Design the cover for the valves and control board at one end of a vacuum gripper's housing. Datum: the middle of the lower edge of the housing's end face, 82 x 41 mm; depths count outward.

- A metal plate, 76.4 x 35.4 mm and 8 mm thick, its corners rounded to 3.5 mm, lies centred on the face inside the cover. It has M3 threads at height 9.5, ±31.5 sideways. These carry the cover.
- Between its rim and the face lies a gasket, to be squeezed to 1 mm.
- The board, 48 mm wide, and its leads fill the middle to a depth of 32.5 mm. The board's upper corner on the plug's side is notched, 5 mm wide and down to height 29.5, so that the plug and what holds it can pass.
- An M12 panel plug points up at depth 15.5, 28.5 mm to one side. It goes in from inside, with a 14 mm flange that has a flat 6.2 mm from its axis, toward the middle. It must not turn when its nut is tightened. Its wall should be 2.5 mm thick.
- A trimmer at height 9.5, sideways 0, must be reachable from outside. A bought vent plug for a 5 mm hole closes that access.
- Carton dust; 1,000 a year.

The leads need 32.5 mm, so the end wall's inside lies at 33.5 mm and its outside at 36 mm. The outer walls are 2.5 mm thick.

The cap stands on two screw wells that bottom on the metal plate. They, and not the screws' torque, set the gasket's gap, so the rim starts 1 mm off the housing. The wells are low and far apart, clear of board and leads. They are 6.5 mm wide at the mouth and pass an M3 head down to the seat.

A 12.2 mm hole in the roof takes the plug. Beside it a rib stands 0.15 mm from the flange's flat and stops it from turning. The 5 mm hole in the end wall gives access to the trimmer.

I mould it in glass-filled polyamide with 0.6° of draft. Only the plug's hole crosses the opening direction, and it needs one side pin.

The part in FreeCAD (millimetres):

```python
"""Valve cap. It seats on its wells, and its rim presses the gasket."""

from math import radians, tan
import FreeCAD as App
import Part
from FreeCAD import Vector

CLEARANCE = {2: 2.2, 3: 3.4, 4: 4.5, 5: 5.5, 6: 6.6}
DRAFT = 0.6
VALVE_CAP_SEAM = 1
END_R, EDGE_R = 10, 5  # the end's upper edge; the upper and end edges of the sides
HOUSING_L, HOUSING_W, HOUSING_H, CAP_WALL = 220, 82, 41, 2.5
BODY_X0 = -74
VALVE_CAP_L = HOUSING_L / 2 + BODY_X0
CAP_ROOT_R = 1
WELL_WALL = 1.7
VALVE_WELLS, VALVE_WELL_D = [(-31.5, 9.5), (31.5, 9.5)], 6.5  # low, clear of the connector and all leads
TRIMMER_AT, TRIMMER_HOLE = (0, 9.5), 5  # the vacuum switch is set through this hole, which a vent plug shuts
CONNECTOR_X = -89.5
CONNECTOR_Y = 28.5
CONNECTOR_HOLE = 12.2
CONNECTOR_FLANGE_T = 2.5
CONNECTOR_FLAT = 6.2
CONNECTOR_RIB_T, CONNECTOR_RIB_X = 1.8, 10  # beside the flange's flat, from the cap's end wall to this far from the body
LID_T = 8


def lean(length, angle=DRAFT):
    return length * tan(radians(angle))


def drafted_block(x0, x1, y0, y1, z0, z1):
    """A block with its full section at x0, which narrows by the draft toward x1."""
    wires = []
    for x, d in ((x0, 0), (x1, lean(abs(x1 - x0)))):
        wires.append(Part.makePolygon([
            Vector(x, y0 + d, z0 + d),
            Vector(x, y1 - d, z0 + d),
            Vector(x, y1 - d, z1 - d),
            Vector(x, y0 + d, z1 - d),
            Vector(x, y0 + d, z0 + d),
        ]))
    return Part.makeLoft(wires, True, True)


def drafted_pins(x0, x1, places, r):
    """Round pins toward -x, with radius r at x0, which narrow by the draft toward x1."""
    length = x0 - x1
    return [Part.makeCone(r, r - lean(length), length, Vector(x0, y, z), Vector(-1, 0, 0)) for y, z in places]


def cap_form(length, inset):
    """An end cap's outside, or with inset its room; the mouth lies at x = 0."""
    form = drafted_block(0, length - inset, inset - HOUSING_W / 2, HOUSING_W / 2 - inset, inset, HOUSING_H - inset)
    end_edge = max(form.Edges, key=lambda e: e.CenterOfMass.x + e.CenterOfMass.z)
    form = form.makeFillet(END_R - inset, [end_edge])
    sides = sorted(form.Faces, key=lambda f: f.CenterOfMass.y)
    edges = [e for side in (sides[0], sides[-1]) for e in side.Edges if e.CenterOfMass.x > 1 and e.CenterOfMass.z > EDGE_R]
    return form.makeFillet(EDGE_R - inset, edges)


def cap_room(length, wells, d, start):
    """The room in an end cap, less the tubes of its screw wells, which begin at x = start."""
    room = cap_form(length, CAP_WALL)
    floor = min(room.Faces, key=lambda f: f.CenterOfMass.z)
    room = room.makeFillet(CAP_ROOT_R, [e for e in floor.Edges if e.CenterOfMass.x > 1])
    return room.cut(drafted_pins(length, start, wells, d / 2 + WELL_WALL))


def well_bores(length, wells, d, start):
    """The screw wells, open toward a cap's end face."""
    return drafted_pins(length, start + CAP_WALL, wells, d / 2)


VALVE_CAP = (VALVE_CAP_L, VALVE_WELLS, VALVE_WELL_D, LID_T)
CONNECTOR_SEAT = Vector(BODY_X0 - CONNECTOR_X, -CONNECTOR_Y, HOUSING_H - lean(BODY_X0 - CONNECTOR_X))


def valve_cap_room():
    """The valve cap's room, less the rib that keeps the connector from turning"""
    face = CONNECTOR_FLAT - CONNECTOR_Y + 0.15 - lean(VALVE_CAP_L - CONNECTOR_SEAT.x)
    rib = drafted_block(VALVE_CAP_L, CONNECTOR_RIB_X, face, face + CONNECTOR_RIB_T,
                        HOUSING_H - CAP_WALL - CONNECTOR_FLANGE_T, HOUSING_H)
    return cap_room(*VALVE_CAP).cut(rib)


cap = cap_form(VALVE_CAP_L, 0)
cap = cap.cut(valve_cap_room())
cap = cap.cut(well_bores(*VALVE_CAP))
cap = cap.cut(Part.makeBox(VALVE_CAP_SEAM + 1, HOUSING_W + 2, HOUSING_H + 2, Vector(-1, -HOUSING_W / 2 - 1, -1)))
for y, z in VALVE_WELLS:
    cap = cap.cut(Part.makeCylinder(CLEARANCE[3] / 2, CAP_WALL, Vector(LID_T, y, z), Vector(1, 0, 0)))
cap = cap.cut(Part.makeCylinder(TRIMMER_HOLE / 2, CAP_WALL, Vector(VALVE_CAP_L, *TRIMMER_AT), Vector(-1, 0, 0)))
cap = cap.cut(Part.makeCylinder(CONNECTOR_HOLE / 2, 3 * CAP_WALL, CONNECTOR_SEAT - Vector(0, 0, 1.5 * CAP_WALL)))

result = cap
Part.show(result)
```
